This is the right-hand structural side of a wheeled laser cabinet, 524 mm wide, 850 mm deep and 1,105 mm high, needed 100 times a year; heights count from the ground and depths from the front. It stands on a floor plate at 105 mm, joins shelves at 625 and 850 mm with 25 mm lips below them, and bears about 30 kg, while a 482.6 mm wide unit must pass through the front, a console slopes at 20° from 1,055 mm at the front up to the top, over an upright fascia that lies between the sides and reaches down to 982 mm, and a chiller draws air through the side at depths of 419 to 791 mm and heights of 200 to 500 mm. M4 screws hold a side panel (depths 40 and 820, heights 135, 580 and 965 mm), a top cover (depths 260 and 780, height 1,090 mm) and rear panels (11 mm in from the side, heights 150, 470, 790, 860 and 1,070 mm).

One sheet of 1.52 mm DC01 makes the whole side. Its front and rear edges are bent in by 18 mm and become posts. With an equal post opposite, 488 mm stay free, enough for the 482.6 mm unit.

Two windows, 740 mm long, lighten the sheet, and the lower one lets the chiller breathe. Strips remain at both shelf heights, where the shelves are welded on. Beside the windows each post is still an angle of about 55 x 18 mm. Two of them carry 300 N over some 220 mm², little more than 1 MPa, so stiffness in handling matters more than strength.

The upper front corner is cut to the console's slope. Holes of 5.4 mm take pressed-in M4 nuts, because the sheet is too thin for threads: eight in the side and five in the rear post. Laser cutting and two bends need no tools of their own.

CAD program (CadQuery, mm):

```python
"""Right frame. It lies on its outer face: x is minus the depth, y the height, and z points into the cabinet."""

import math
import cadquery as cq

CLINCH = {4: (5.4, 7.9, 2)}  # hole, body, height
CASTOR_H = 100  # total height, floor to plate top
DEEP = 850
SHEET = 1.52
CABINET_FLOOR_T = 4.76
FASCIA, CABINET_HIGH, CONSOLE_SLANT = (982, 1055), 1105, 20
POST = 18
SILL = CASTOR_H + CABINET_FLOOR_T
CONSOLE_DEEP = (CABINET_HIGH - FASCIA[1]) / math.tan(math.radians(CONSOLE_SLANT))
BEND = 2 * SHEET  # outside radius; the inside radius is one thickness
SHELVES = (625, 850)
PANEL_SCREWS = [(y, z) for y in (40, DEEP - 30) for z in (135, 580, 965)]
REAR_PANELS = {"Rear panel": ((CASTOR_H, 824), (150, 470, 790)), "Gland panel": ((826, CABINET_HIGH), (860, 1070))}  # from and to, heights of the screws
REAR_INSET = 11
TOP_COVER_Y = 185
TOP_COVER_SCREWS = ((260, 780), 16)
COVER_NUTS = [(y, CABINET_HIGH + SHEET - TOP_COVER_SCREWS[1]) for y in TOP_COVER_SCREWS[0]]


def flange(top):
    """The front flange with its bend, from the sill up to top."""
    s = math.sqrt(0.5)
    return (
        cq.Workplane("XZ", origin=(0, SILL, 0))
        .moveTo(-BEND, 0)
        .threePointArc((-BEND + BEND * s, BEND - BEND * s), (0, BEND))
        .lineTo(0, POST)
        .lineTo(-SHEET, POST)
        .lineTo(-SHEET, BEND)
        .threePointArc((-BEND + SHEET * s, BEND - SHEET * s), (-BEND, SHEET))
        .close()
        .extrude(SILL - top)
    )


relief, front_top, rear_top = BEND + 1, FASCIA[0] - 2, CABINET_HIGH - 4
outline = [
    (BEND, SILL),
    (DEEP - BEND, SILL),
    (DEEP - BEND, rear_top),
    (DEEP - relief, rear_top),
    (DEEP - relief, CABINET_HIGH - SHEET),
    (TOP_COVER_Y - 1, CABINET_HIGH - SHEET),
    (TOP_COVER_Y - 1, CABINET_HIGH),
    (CONSOLE_DEEP, CABINET_HIGH),
    (0, FASCIA[1]),
    (0, FASCIA[0]),
    (relief, FASCIA[0]),
    (relief, front_top),
    (BEND, front_top),
]

# The side sheet with its screw holes
frame = (
    cq.Workplane("XY")
    .polyline([(-y, z) for y, z in outline])
    .close()
    .pushPoints([(-y, z) for y, z in PANEL_SCREWS + COVER_NUTS])
    .circle(CLINCH[4][0] / 2)
    .extrude(SHEET)
)

# Windows between the shelves
for z0, z1 in ((165, SHELVES[0] - 55), (SHELVES[0] + 20, SHELVES[1] - 45)):
    window = (
        cq.Workplane("XY", origin=(-DEEP / 2, (z0 + z1) / 2, 0))
        .box(DEEP - 110, z1 - z0, 4 * SHEET)
        .edges("|Z")
        .fillet(15)
    )
    frame = frame.cut(window)

# Front and rear flanges
frame = frame.union(flange(front_top))
frame = frame.union(flange(rear_top).mirror("YZ").translate((-DEEP, 0, 0)))

# Screw holes of the rear panels
rear_holes = (
    cq.Workplane("YZ", origin=(-DEEP - 1, 0, 0))
    .pushPoints([(z, REAR_INSET) for _, heights in REAR_PANELS.values() for z in heights])
    .circle(CLINCH[4][0] / 2)
    .extrude(SHEET + 2)
)

result = frame.cut(rear_holes)
```
